- Houses the circuit board that reads a robot's five motor sensors; rides on the turning column.
- Datum: a point in the mounting plane, midway between the bosses across y. Four 22 mm bosses with M6 threads lie at x = −50 and +60, y = ±60 mm.
- Board: 90 × 156 × 1.6 mm, centred at x = 35, on 10 mm spacers, with M3 × 16 screws on 81 × 147 mm, set in thread-locking compound.
- Six screened cables of 6.8 mm arrive from −x through M16 × 1.5 EMC glands, 19 mm across flats, which tie the screens to the box. The board's sockets face them at 24 mm pitch, one of them shifted by 1 mm.
- A flat lid and a foam seal, squeezed to 2 mm, take the box's outline.
- A casting wall stands at y = +98 mm.
- IP65, vibration, 0 to 55 °C.
- 400 a year.

At 400 a year a casting tool is hard to justify, and a folded box would have seams to seal. I mill the box from solid 6061 and powder-coat it. The threads, the glands' seats and the floor under the sealing washers are masked: the glands need bare metal to earth the cables' screens, and the mounting screws need it to earth the box.

It measures 210 × 176 × 44 mm with 5 mm walls and floor. That leaves 10 mm to the casting wall, and 90 mm between the board and the gland wall for the leads to reach their sockets. Six glands at the sockets' own 24 mm pitch keep each lead in line with its socket.

The pocket's corners have a radius of 22 mm. This leaves solid metal for the four M4 lid screws, 7 mm from each edge; a corner of 6 mm would break into their holes. The larger radius also lets a stout cutter clear the pocket.

Two mounting screws lie under the board. With a 1 mm sealing washer, their heads end 12 mm up and the board starts at 15 mm, so the box is bolted down first. The board's four M3 threads run right through the 5 mm floor, and the compound on their screws seals them.

The part in FreeCAD (millimetres):

```python
"""Converter box."""

import FreeCAD as App
import Part
from FreeCAD import Vector

PITCH = {3: 0.5, 4: 0.7, 5: 0.8, 6: 1, 8: 1.25, 10: 1.5, 12: 1.75, 16: 2, 20: 2.5, 24: 3}
CLEARANCE = {3: 3.4, 4: 4.5, 5: 5.5, 6: 6.6, 8: 9, 10: 11, 12: 13.5, 16: 17.5, 20: 22, 24: 26}
FINE = 1.5  # pitch of the gland threads
BOX_L = 210
BOX_W = 176
BOX_H = 44
BOX_WALL = 5
BOARD_L = 90
BOARD_W = 156
BOARD_X = 35
BOARD_INSET = 4.5
GLAND_M = 16
GLAND_PITCH = 24
GLAND_Z = 22


def prism(length, width, radius, z0, z1):
    """A block centred on the Z axis, with rounded upright edges."""
    block = Part.makeBox(length, width, z1 - z0, Vector(-length / 2, -width / 2, z0))
    return block.makeFillet(radius, [e for e in block.Edges if e.BoundBox.ZLength > 1])


def corners(width, height):
    return [(sx * width / 2, sy * height / 2) for sx, sy in ((1, 1), (-1, 1), (-1, -1), (1, -1))]


def tapped(spots, direction, m, thread, pitch=0):
    """Core hole and thread at each spot, starting 2 mm outside the face."""
    pitch = pitch or PITCH[m]
    d = round(m - pitch + 0.01, 1)
    depth = thread + 2 * pitch
    tools = []
    for spot in spots:
        start = spot - direction * 2
        tools.append(Part.makeCylinder(d / 2, depth + 2, start, direction))
        tools.append(Part.makeCylinder(m / 2, thread + 2, start, direction))
    return tools


BOX_FEET = [(-50, -60), (-50, 60), (60, 60), (60, -60)]
LID_SPOTS = [Vector(x, y, BOX_H) for x, y in corners(BOX_L - 14, BOX_W - 14)]
BOARD_SPOTS = [Vector(BOARD_X + x, y, BOX_WALL)
               for x, y in corners(BOARD_L - 2 * BOARD_INSET, BOARD_W - 2 * BOARD_INSET)]
GLAND_SPOTS = [Vector(-BOX_L / 2, GLAND_PITCH * (k - 2.5), GLAND_Z) for k in range(6)]
BOX_POCKET_R = 22
DOWN = Vector(0, 0, -1)

BOX_HOLES = tapped(LID_SPOTS, DOWN, 4, 11)
BOX_HOLES += [Part.makeCylinder(CLEARANCE[6] / 2, BOX_WALL + 2, Vector(x, y, -1)) for x, y in BOX_FEET]
BOX_HOLES += tapped(BOARD_SPOTS, DOWN, 3, BOX_WALL + 1)
GLAND_HOLES = tapped(GLAND_SPOTS, Vector(1, 0, 0), GLAND_M, BOX_WALL + 4, FINE)

box = prism(BOX_L, BOX_W, 6, 0, BOX_H)
box = box.cut(prism(BOX_L - 2 * BOX_WALL, BOX_W - 2 * BOX_WALL, BOX_POCKET_R, BOX_WALL, BOX_H))
for hole in BOX_HOLES + GLAND_HOLES:
    box = box.cut(hole)

result = box.removeSplitter()
Part.show(result)
```
